In the base of a bumper milling station, two parallel cross beams of 80 mm square tube lie with their facing sides 655 mm apart and their tops level. Between them this member carries one end of a steel bed plate with a sliding piercing unit on it. The bed lies on the member's top, level with the cross beams, and is held down at 52 and 438 mm from the front beam's face by M8 screws that can only be reached from above. Weight and piercing thrust together put up to about 1.8 kN on one member. The base is welded and painted; eight members are needed a year.

This is a short beam between two others, so I take the same section: 80 x 80 x 4 mm tube in mild steel S235, sawn square to 655 mm. Its top and bottom then lie flush with the cross beams, and it can be welded all round.

With 1.8 kN at mid-span the moment is 1,800 x 0.655 / 4 = 295 N m. That gives about 10 MPa and a sag near 0.04 mm, so the bed stays straight.

A 4 mm wall is too thin for a good M8 thread, and a loose nut inside could not be held. Two 11 mm holes in the top wall therefore take blind rivet nuts, 52 and 438 mm from the front end. They are drilled through a template after welding, because weld shrinkage would shift holes made earlier.

The part in build123d (millimetres):

```python
"""Bed bearer. Its origin is in the middle of the tube; x runs rearward, so the front beam's face is at x = -327.5. The Y values below are places in the machine."""

import math
from build123d import *

UP = (0, 0, 1)
RIVET_NUTS = {6: (9, 13, 7), 8: (11, 16, 9)}  # hole, length as set, thread
TUBE = 80
WALL = 4
BRIDGE_Y = 1235
FRONT_Y = 500
BEARER_Y = (FRONT_Y + TUBE / 2, BRIDGE_Y - TUBE / 2)
BED_SCREW_Y = (592, 978)
UNDER = (Align.CENTER, Align.CENTER, Align.MAX)


def sin(angle):
    return math.sin(math.radians(angle))


def cos(angle):
    return math.cos(math.radians(angle))


def mid(pair):
    return (pair[0] + pair[1]) / 2


def span(pair):
    return pair[1] - pair[0]


def grid(xs, ys):
    return [(x, y) for x in xs for y in ys]


def level(points, z, x0=0, y0=0):
    return [(x0 + x, y0 + y, z) for x, y in points]


def drill(spots, out, d, depth):
    """Holes into a face that looks toward out."""
    with Locations(*[Plane(spot, z_dir=out) for spot in spots]):
        Cylinder(d / 2, depth, align=UNDER, mode=Mode.SUBTRACT)


def nut_holes(spots, out, d):
    """Holes for rivet nuts in a tube's wall."""
    drill(spots, out, RIVET_NUTS[d][0], WALL)


def tube(length, size=TUBE, wall=WALL, high=None, mitres=(0, 0)):
    """Hollow section along x, about the origin; a mitre swings that end toward +x on the +y side."""
    with BuildSketch(Plane.YZ) as section:
        RectangleRounded(size, high or size, 2 * wall)
        RectangleRounded(size - 2 * wall, (high or size) - 2 * wall, wall, mode=Mode.SUBTRACT)
    extrude(section.sketch, amount=length / 2 + size * any(mitres), both=True)
    if any(mitres):
        for way, angle in zip((-1, 1), mitres):
            split(bisect_by=Plane((way * length / 2, 0, 0), z_dir=(way * cos(angle), -way * sin(angle), 0)), keep=Keep.BOTTOM)


with BuildPart() as p:
    tube(span(BEARER_Y))
    nut_holes(level(grid(BED_SCREW_Y, [0]), TUBE / 2, -mid(BEARER_Y)), UP, 8)

result = p.part
```
